A motor in a closed plastic float gives off 16 W, and the lake outside is at most 25 °C. Design the piece that passes this heat through the flat keel and also carries the motor's bracket.

Measure from the piece's centre, with z = 0 at the keel's underside. The keel is ABS, 3 mm thick. Round the piece it thickens inward to 4.5 mm, 40 mm across, and from there a collar 34 mm across rises to z = 10.5. Its underside is flat for 20 mm to either side, but only for 17 mm aft, where it begins to rise. Nothing may stand below it, since the boat is dragged over gravel.

The bracket's foot is 2 mm sheet and rests at z = 12. Two M3 x 8 screws come down through it at x = ±10, 6 mm aft of the centre, and these positions must come out in line with the shaft. The load is a 190 g motor and its 0.11 N m.

No leak is allowed, ever. Each boat has two; that is 6,000 a year.

The heat needs a short, thick path, so this is a solid slug of 6061 aluminium, turned from bar. Across its 30 mm body and 12 mm height the drop is under 2 K.

A flange, 36 mm across and 1.5 mm thick, lies flush in the keel and offers about 1,000 mm² to the water. At 1,000 W/m²K, which moving water should give, its face runs 16 K above the lake. The flange also bears on the hull from outside. Its edge and shoulder add 4.5 mm of glued path, but only 3 mm at the middle of its flat side, to the 9 mm along the body in the hull's collar.

One side of the flange is milled flat, 16.5 mm from the centre and facing aft. It stays on the level part of the keel, and it sets the screw holes in line with the shaft.

The two M3 holes are blind. They are tapped 7.5 mm deep for 6 mm of screw, and drilled to 9.5 mm, which leaves 2.5 mm of metal before the water.

The part in FreeCAD (millimetres):

```python
"""Cooling plug. Bonded through the keel, it bears the motor bracket and passes the motor's heat to the water. Two blind M3 holes."""

import math
import FreeCAD as App
import Part
from FreeCAD import Vector

BRACKET_FOOT_Z = 12
BRACKET_SCREW = (10, 137)
COOLER_Y, COOLER_D, COOLER_FLANGE, COOLER_FLAT = 131, 30, (36, 1.5), 16.5  # through the keel, under each bracket's foot
COOLER_TAP = 7.5
COOLER_DRILL = 9.5


def tan(degrees):
    return math.tan(math.radians(degrees))


def sides(points):
    """Each point and its twin to starboard."""
    return [(s * x, *rest) for s in (1, -1) for x, *rest in points]


def turned(profile):
    """A solid of revolution about z from (diameter, z) corners."""
    points = [Vector(d / 2, 0, z) for d, z in profile]
    face = Part.Face(Part.makePolygon(points + points[:1]))
    return face.revolve(Vector(0, 0, 0), Vector(0, 0, 1), 360)


def cooler_flange():
    """Its flat looks aft, and sets the cooling plug's holes in line with the bracket."""
    flange = flatted(COOLER_FLANGE[0], COOLER_FLAT, 0, COOLER_FLANGE[1])
    return flange.rotated(Vector(0, 0, 0), Vector(0, 0, 1), 90)


END_CHAMFER = 0.5
COOLER_HOLES = sides([(BRACKET_SCREW[0], BRACKET_SCREW[1] - COOLER_Y)])


def flatted(d, flat, z0, z1):
    """A round with a flat toward +x."""
    body = Part.makeCylinder(d / 2, z1 - z0, Vector(0, 0, z0))
    return body.cut(Part.makeBox(d, 2 * d, z1 - z0 + 2, Vector(flat, -d, z0 - 1)))


top, point = BRACKET_FOOT_Z, BRACKET_FOOT_Z - COOLER_DRILL
tapped = turned([(0, top), (3, top), (3, top - COOLER_TAP), (2.5, top - COOLER_TAP), (2.5, point + 1.25 * tan(31)), (0, point)])
plug = Part.makeCylinder(COOLER_D / 2, top)
plug = plug.makeChamfer(END_CHAMFER, [e for e in plug.Edges if e.CenterOfMass.z > top - 0.01])
plug = plug.fuse(cooler_flange()).removeSplitter()
for x, y in COOLER_HOLES:
    plug = plug.cut(tapped.translated(Vector(x, y, 0)))

result = plug
Part.show(result)
```
